Some customers bolt a round pneumatic actuator to their machine by a square flange. Design that flange. Distances run forward from the actuator's front face.

- Actuator: 49.6 mm across at the front, with a 15.98 mm boss 5 mm high round the 8 mm shaft. Two opposite M5 threads on a 43 mm circle, in line with the ports; screws have heads 7 mm across and 5 high.
- Machine face at 7.5 mm, with a 16 h9 pilot 2 mm high. Nothing else may stand proud of it.
- Face holes on a 42 mm square, its sides parallel to the port direction: one diagonal 5.5 mm plain, the other M5.
- Two 5.5 mm holes from edge to edge in the port direction, 29 mm apart and 3 mm ahead of the actuator's face.
- Room: 60 x 60 mm.
- Loads: 3.8 N·m about the shaft and 30 N across it.
- 20,000 a year.

The pilot has to run true to the shaft, so the plate centres on the actuator's boss, in a seat milled to 16.05 mm. The four corners reach 1.5 mm back round the body but stay about 0.4 mm clear of it.

I die-cast it in A380, 52 mm square, and mill the faces and pilots. The long edge holes would be slow to drill through the whole plate. Channels cast from the back, 6 mm wide and 42 long, leave only 5 to 7 mm to drill at each edge.

The two screw heads sit in 8 mm counterbores, 0.1 mm below the face, with 2.4 mm of metal under them. The 43 mm circle puts them close to the plate's edge: the counterbores break out into the edge reliefs, and about 0.7 mm remains outside each screw hole. Torque loads each screw position with only 3.8 N·m/43 mm = 88 N.

The part in CadQuery (millimetres):

```python
"""Plate. z = 0 is the actuator's front face and forward is -z; the ports look toward -y."""

from math import cos, radians, sin, tan
import cadquery as cq

CORE_DRAFT = 2
LEAD_IN = 0.3
CAST_STOCK, CAST_R = 0.5, 0.8
BOSS_D = 16
BOSS_PLAY = 0.02
BOLT_CIRCLE = 43
SCREW_ANGLE = 90
NOTCH_W = 8
M5 = 5
M5_CLOSE = 5.2
M5_FREE = 5.5
PLATE_W, PLATE_T, PLATE_CORNER_T, PLATE_CORNER = 52, 7.5, 9, 3
PLATE_RELIEF_W, PLATE_RELIEF_DEPTH = 19.5, 1.1
PLATE_BOSS_H, PLATE_BORE = 2, 11
DISH_D, DISH_DEPTH = 32, 0.3
FACE_HOLE_PITCH, EDGE_HOLE_PITCH = 42, 29
EDGE_HOLE_Z = 4.5 - PLATE_T
PLATE_SEAT_Z = -2.4
NEST_D, PILOT_D, PILOT_DEPTH = 50.4, 16.05, 5.3
CHANNEL_W, CHANNEL_L, CHANNEL_DEPTH = 6, 42, 5.9
POCKET_W, POCKET_H, POCKET_PITCH, POCKET_DEPTH = 16, 4.5, 26, 4.5
POCKET_R = 1.5
SHAFT_CHAMFER = 0.5


def polar(r, angle):
    return r * cos(radians(angle)), r * sin(radians(angle))


def bolt_holes(first, count=3):
    return [polar(BOLT_CIRCLE / 2, first + 360 / count * k) for k in range(count)]


def level(z):
    return cq.Workplane("XY", origin=(0, 0, z))


def plate_outline(inset=0):
    """Corners of the cast outline, with every side moved inward by inset."""
    half = PLATE_W / 2 + CAST_STOCK - inset
    floor = PLATE_W / 2 - PLATE_RELIEF_DEPTH - inset
    # All corners turn by 45 degrees.
    shift = inset * tan(radians(22.5))
    corner = PLATE_W / 2 - PLATE_CORNER - CAST_STOCK - shift
    mouth = PLATE_RELIEF_W / 2 + CAST_STOCK + shift
    foot = PLATE_RELIEF_W / 2 - PLATE_RELIEF_DEPTH + shift
    edge = [(half, -corner), (half, -mouth), (floor, -foot), (floor, foot), (half, mouth), (half, corner)]
    return [(c * x - s * y, s * x + c * y) for c, s in ((1, 0), (0, 1), (-1, 0), (0, -1)) for x, y in edge]


def plate_blank():
    """The plate's outline as cast, with cut corners, a relief in each edge and stock on the pads."""
    height = PLATE_CORNER_T + CAST_STOCK
    return (
        level(PLATE_CORNER_T - PLATE_T)
        .polyline(plate_outline()).close()
        .workplane(offset=-height)
        .polyline(plate_outline(height * tan(radians(1.5)))).close()
        .loft()
        .edges(">>Z[1]").fillet(1.2)
    )


def plate_casting():
    back = PLATE_CORNER_T - PLATE_T
    # Channels for the edge screws, and coring
    channels = (
        level(-CHANNEL_DEPTH)
        .rarray(EDGE_HOLE_PITCH, 1, 2, 1)
        .slot2D(CHANNEL_L, CHANNEL_W, 90)
        .extrude(CHANNEL_DEPTH + back, taper=-CORE_DRAFT)
    )
    coring = (
        level(-POCKET_DEPTH)
        .rarray(1, POCKET_PITCH, 1, 2)
        .rect(POCKET_W - 2 * POCKET_R, POCKET_H - 2 * POCKET_R)
        .offset2D(POCKET_R)
        .extrude(POCKET_DEPTH + back, taper=-CORE_DRAFT)
    )
    core = level(-POCKET_DEPTH).circle(BOSS_D / 2 - CAST_STOCK).extrude(POCKET_DEPTH + back, taper=-CORE_DRAFT)
    pockets = (
        channels.union(coring).union(core)
        .edges().filter(lambda e: e.Center().z < -POCKET_DEPTH + 0.01)
        .fillet(CAST_R)
    )
    boss = level(-PLATE_T - CAST_STOCK).circle(BOSS_D / 2 + CAST_STOCK).extrude(-PLATE_BOSS_H, taper=CORE_DRAFT)
    # The body nests between the four thick corners.
    nest = (
        level(0).circle(NEST_D / 2).extrude(back)
        .union(level(0).rect(2 * PLATE_W, PLATE_RELIEF_W).extrude(back))
        .union(level(0).rect(PLATE_RELIEF_W, 2 * PLATE_W).extrude(back))
    )
    return plate_blank().union(boss).cut(nest).cut(pockets)


PLAIN_CORNERS = [(-FACE_HOLE_PITCH / 2, FACE_HOLE_PITCH / 2), (FACE_HOLE_PITCH / 2, -FACE_HOLE_PITCH / 2)]
TAPPED_CORNERS = [(-x, y) for x, y in PLAIN_CORNERS]

casting = plate_casting()
boss, top, dish = (BOSS_D - BOSS_PLAY) / 2, -PLATE_T - PLATE_BOSS_H, DISH_DEPTH - PLATE_T

# Front face, pilot boss, shaft hole and the seat for the body's boss
turning = (
    cq.Workplane("XZ")
    .polyline([(0, top - 1), (PLATE_W, top - 1), (PLATE_W, -PLATE_T), (DISH_D / 2, -PLATE_T), (DISH_D / 2, dish), (boss, dish),
               (boss, top + LEAD_IN), (boss - LEAD_IN, top), (PLATE_BORE / 2, top), (PLATE_BORE / 2, -PILOT_DEPTH),
               (PILOT_D / 2, -PILOT_DEPTH), (PILOT_D / 2, -SHAFT_CHAMFER), (PILOT_D / 2 + SHAFT_CHAMFER, 0), (0, 0)])
    .close()
    .revolve(360, (0, 0, 0), (0, 1, 0))
)

screws = bolt_holes(SCREW_ANGLE, 2)
notches = level(PLATE_SEAT_Z - PLATE_T).pushPoints(screws).circle(NOTCH_W / 2).extrude(PLATE_T)
screw_holes = level(0).pushPoints(screws).circle(M5_CLOSE / 2).extrude(PLATE_W, both=True)
plain_holes = level(0).pushPoints(PLAIN_CORNERS).circle(M5_FREE / 2).extrude(PLATE_W, both=True)
tapped_holes = level(0).pushPoints(TAPPED_CORNERS).circle(M5 / 2).extrude(PLATE_W, both=True)
edge_holes = (
    cq.Workplane("XZ", origin=(0, 0, EDGE_HOLE_Z))
    .rarray(EDGE_HOLE_PITCH, 1, 2, 1)
    .circle(M5_FREE / 2)
    .extrude(PLATE_W, both=True)
)

result = (
    casting
    .intersect(cq.Workplane("XY").box(PLATE_W, PLATE_W, PLATE_W))
    .cut(turning)
    .cut(notches)
    .cut(screw_holes)
    .cut(plain_holes)
    .cut(tapped_holes)
    .cut(edge_holes)
)
```
